I need the driven side of a fork that swings round a bought servo. All sizes are from the joint's axis.

The servo's output horn is a flat disc of 44 mm that stands 2 mm out of a case 54 mm square. It has a centring boss, 10 mm across and 2 mm high, and eight M3 threads, 8 mm deep, on a 30 mm circle; the first is 22.5 degrees off the fork's centre line. The fork's two sides are joined by an aluminium bridge. Its end face lies in the plane of the horn's face, is 54 mm wide, and reaches from 41 to 49 mm from the axis. You may put holes in that face.

The other side of the fork runs on a free bearing, so your part passes the whole torque: 66 N m at peak, both ways. The robot works indoors. We need 14 this year.

All the torque enters at the horn and leaves through a narrow end face, so both joints need checking. I mill the cheek from 6 mm 6061-T6 plate.

At the horn, a 10.1 mm hole centres it on the boss, and eight M3 cap screws clamp it. At 3.3 kN each and a friction of 0.2 they pass 8 x 3.3 x 0.2 x 15 = 79 N m, above the 66.

At the bridge, three M4 go through 4.5 mm holes, 45 mm from the axis and 19 mm apart. Screws in clearance holes could creep, so two 4 mm spring pins stand midway between them. If the pins alone take the torque, each sees 66 / 0.019 = 3.5 kN, against about 5.6 kN in single shear, and presses on the plate with 3,470 / (4 x 6) = 145 MPa. 6061-T6 yields at about 275.

The outer end is a 25 mm radius, 3 mm beyond the horn's edge. From there the sides widen to the bridge's 54 mm.

CAD program (build123d, mm):

```python
"""Horn cheek."""

from collections import namedtuple
from math import acos, atan2, cos, hypot, radians, sin
from build123d import *

CLEAR = {2.5: 2.9, 3: 3.4, 4: 4.5, 5: 5.5, 6: 6.6, 8: 9}
LEAD_IN = 0.3
Size = namedtuple("Size", "width corner horn circle bolts across reach bridge cheek_r screw screws_at")
LARGE = Size(width=54, corner=5, horn=44, circle=30, bolts=8, across=30, reach=41, bridge=8, cheek_r=25, screw=4, screws_at=(-19, 0, 19))
PILOT_HOLE = 10.1
CHEEK_T = 6
PIN_D = 4
X = Vector(1, 0, 0)
Z = Vector(0, 0, 1)
UNDER = (Align.CENTER, Align.CENTER, Align.MAX)
CENTRE = [(0, 0)]


def frame(origin, x, z):
    return Location(Plane(origin=origin, x_dir=x, z_dir=z))


def top(z):
    return Pos(0, 0, z)


def underside(z):
    return frame((0, 0, z), X, -Z)


def circle_of(d, count, start=0, x=0):
    return [(x + d / 2 * cos(radians(start + k * 360 / count)), d / 2 * sin(radians(start + k * 360 / count))) for k in range(count)]


def horn_holes(size):
    return circle_of(size.circle, size.bolts, 22.5 if size is LARGE else 0)


def drill(face, points, d, depth):
    """Holes into a face whose z points out of the piece."""
    with Locations(face), Locations(*points):
        Cylinder(d / 2, depth, align=UNDER, mode=Mode.SUBTRACT)


def countersink(face, points, d, mouth):
    with Locations(face), Locations(*points):
        Cone(d / 2, mouth / 2, (mouth - d) / 2, align=UNDER, mode=Mode.SUBTRACT)


def pilot_hole(thickness):
    """The hole that centres a plate on a servo's horn, with a lead-in from both sides."""
    drill(top(thickness), CENTRE, PILOT_HOLE, thickness)
    for face in (top(thickness), underside(0)):
        countersink(face, CENTRE, PILOT_HOLE, PILOT_HOLE + 2 * LEAD_IN)


def cheek_outline(size):
    base, half = size.reach + size.bridge, size.width / 2
    shoulder = size.reach - 8
    turn = atan2(half, shoulder) + acos(size.cheek_r / hypot(half, shoulder))
    x, y = size.cheek_r * cos(turn), size.cheek_r * sin(turn)
    with BuildSketch() as outline:
        with BuildLine():
            Polyline((x, -y), (shoulder, -half), (base, -half), (base, half), (shoulder, half), (x, y))
            ThreePointArc((x, y), (-size.cheek_r, 0), (x, -y))
        make_face()
        fillet(outline.vertices().group_by(Axis.X)[-1], 2)
    return outline.sketch


def bridge_screws(size):
    return [(size.reach + size.bridge / 2, y) for y in size.screws_at]


def bridge_pins(size):
    """A pin stands midway between each two screws of a large fork, and carries its torque."""
    screws_at = bridge_screws(size)
    return [(x, (y + v) / 2) for (x, y), (_, v) in zip(screws_at, screws_at[1:]) if size is LARGE]


size = LARGE

with BuildPart() as cheek:
    extrude(cheek_outline(size), CHEEK_T)
    pilot_hole(CHEEK_T)
    drill(top(CHEEK_T), horn_holes(size), CLEAR[3], CHEEK_T)
    if size is LARGE:
        drill(top(CHEEK_T), bridge_pins(size), PIN_D, CHEEK_T)
    drill(top(CHEEK_T), bridge_screws(size), CLEAR[size.screw], CHEEK_T)

result = cheek.part
```
